- Job: where the lead leaves a servo in a petrol model car, keep it from being pulled, kinked or chafed, and close the opening against dust.
- Lead: three 1.5 mm wires side by side, 4.5 × 1.5 mm.
- Opening: a notch 7.1 mm wide and 4.2 mm high in a 1.7 mm wall. The notch is open below until the 0.8 mm rim of a cover closes it. The wall is bowed, so its edges at the notch lie 0.22 mm further in than its middle.
- Inside, the part may be 10.6 mm wide and reach 3.8 mm in from the wall's outer face.
- Outside, a notch in the car's plate leaves 10 mm of width and about 10 mm of length.
- Petrol, oil, vibration, up to 60 °C.
- Quantity: 50,000 a year.

Petrol and oil rule out natural rubber, so this is nitrile rubber, compression moulded in one piece.

The neck is 7.4 × 4.5 mm, 0.3 mm over the notch each way, and the slot for the wires is 0.2 mm under the lead. Where the cover's rim presses on it, the rubber above and below the lead goes from 3.2 to 2.7 mm, a squeeze of 16 %. That grips the wires and seals the notch without a clamp.

The neck is 2.2 mm long, enough for the wall and its bow. A 9.4 × 5.8 mm flange inside is wider and higher than the notch, so a pull on the lead cannot draw the part out.

Outside, an 8 mm boot tapers from 8.2 × 5.2 to 6 × 2.8 mm. It grows more flexible towards the tip, which spreads the bend in the wires. A 0.6 mm funnel at the inner end helps to thread them.

The model, in build123d:

```python
"""Strain relief. Along z from the root of the boot; the cover squeezes the neck in the notch of the case, and so onto the lead."""

from build123d import *

COVER_H = 4.7
LEAD_Z, WIRE_D = 6.8, 1.5
BOOT_L = 8
BOOT_TIP = (6, 2.8)
BOOT_ROOT = (8.2, 5.2)
BOOT_R = 0.5
NOTCH, NECK_L, FLANGE, FLANGE_T = (7.1, 2 * (LEAD_Z - COVER_H)), 2.2, (9.4, 5.8), 1.2
NECK_SQUEEZE, LEAD_GRIP = 0.3, 0.2  # together they squeeze the rubber by 16 %
FUNNEL = 0.6  # leads the wires in


def above(z, x=0):
    """A sketch plane that looks up."""
    return Plane((x, 0, z), x_dir=(1, 0, 0), z_dir=(0, 0, 1))


def below(z, x=0):
    """A sketch plane that looks down."""
    return Plane((x, 0, z), x_dir=(1, 0, 0), z_dir=(0, 0, -1))


def bars(plane, length, width, places=((0, 0),), radius=0):
    with BuildSketch(plane) as sketch:
        with Locations(*places):
            RectangleRounded(length, width, radius) if radius else Rectangle(length, width)
    return sketch.sketch


with BuildPart() as relief:
    loft([bars(above(0), *BOOT_ROOT, radius=BOOT_R), bars(above(BOOT_L), *BOOT_TIP, radius=BOOT_R)])
    extrude(bars(below(0), *(size + NECK_SQUEEZE for size in NOTCH), radius=0.3), NECK_L)
    extrude(bars(below(-NECK_L), *FLANGE, radius=BOOT_R), FLANGE_T)
    with BuildSketch(above(-NECK_L - FLANGE_T)):
        SlotCenterToCenter(2 * WIRE_D, WIRE_D - LEAD_GRIP)
    extrude(amount=BOOT_L + NECK_L + FLANGE_T, mode=Mode.SUBTRACT)
    chamfer(relief.faces().sort_by(Axis.Z)[0].inner_wires()[0].edges(), FUNNEL)

result = relief.part
```
